Two of these hang the outer legs of a desk riser under its work top.

Requirements, measured from the board's underside:
- The hinge axis lies 13.5 mm down.
- The leg's end is 20 mm wide with a nose of 10 mm radius about the axis, and its long edges are rounded to 2.5 mm, round the nose too. It turns on a steel tube 21 mm long, which an M6 screw must clamp between this part's sides.
- The leg swings from 1.6 to 43.6° below the board, always to the same side, so near the hinge its upper face comes within 3.5 mm of the board.
- The board is 18 mm MDF, and its upper face must stay unbroken.
- Load: 1,250 N along the board at the hinge axis, away from the side where the leg lies.
- Presses take sheet up to 3 mm. Yearly need: 40,000.

With the leg only 3.5 mm from the board, whatever lies between them must be thin and flat. I make a U-shaped bracket of 2.66 mm mild steel, which leaves 0.84 mm under the leg. Two countersunk M5 screws hold it in threaded inserts; raised heads would foul the leg.

The load acts 13.5 mm below the board and tries to tip the bracket. With the screws 40 mm apart, one insert sees at most 1,250 × 13.5/40 = 420 N. That bends the 16 mm wide base, 8 mm inside the screw, to about 180 MPa, below S235's yield. Sheet of 1.5 mm would go well past it.

The cheeks stand 21.6 mm apart: 21 mm for the tube, the rest for paint and the fold's scatter. The M6 screw pulls them onto the tube. They are 24 mm wide and deep, with rounded corners.

At this number a progressive die pierces, countersinks, trims and folds the part, with inside radii of one thickness.

CAD program (CadQuery, mm):

```python
"""Hinge bracket. The base lies on z = 0, with the cheeks up."""

import cadquery as cq

DROP = 13.5
M6_HOLE = 6.4
SINK_D, SINK_HOLE = 11.2, 7.3  # for ISO 10642 M5 heads
SHEET = 2.66  # 12 gauge
HINGE_W, HINGE_GAP, HINGE_DEPTH, HINGE_CORNER = 24, 21.6, 24, 11  # the gap takes the bearing tube, the paint and the fold's scatter
HINGE_BASE_L, HINGE_BASE_W, HINGE_SCREWS = 60, 16, (-20, 20)
ON_BASE = (True, True, False)


def channel(width, depth, t):
    """The section of a bent U whose back lies on the x axis and whose flanges stand up."""
    w = width / 2
    return (
        cq.Workplane("YZ")
        .moveTo(-w, depth)
        .lineTo(-w, 2 * t)
        .tangentArcPoint((-w + 2 * t, 0), relative=False)
        .lineTo(w - 2 * t, 0)
        .tangentArcPoint((w, 2 * t), relative=False)
        .lineTo(w, depth)
        .lineTo(w - t, depth)
        .lineTo(w - t, 2 * t)
        .tangentArcPoint((w - 2 * t, t), relative=False)
        .lineTo(-w + 2 * t, t)
        .tangentArcPoint((-w + t, 2 * t), relative=False)
        .lineTo(-w + t, depth)
        .close()
    )


pin_hole = (
    cq.Workplane("XZ")
    .center(0, DROP)
    .circle(M6_HOLE / 2)
    .extrude(HINGE_GAP, both=True)
)

bracket = (
    channel(HINGE_GAP + 2 * SHEET, HINGE_DEPTH, SHEET)
    .extrude(HINGE_W / 2, both=True)
    .edges("|Y and >Z")
    .fillet(HINGE_CORNER)
    .cut(pin_hole)
    .union(cq.Workplane("XY").box(HINGE_BASE_L, HINGE_BASE_W, SHEET, centered=ON_BASE))
    .copyWorkplane(cq.Workplane("XY", origin=(0, 0, SHEET)))
    .pushPoints([(x, 0) for x in HINGE_SCREWS])
    .cskHole(SINK_HOLE, SINK_D, 90)
)

result = bracket
```
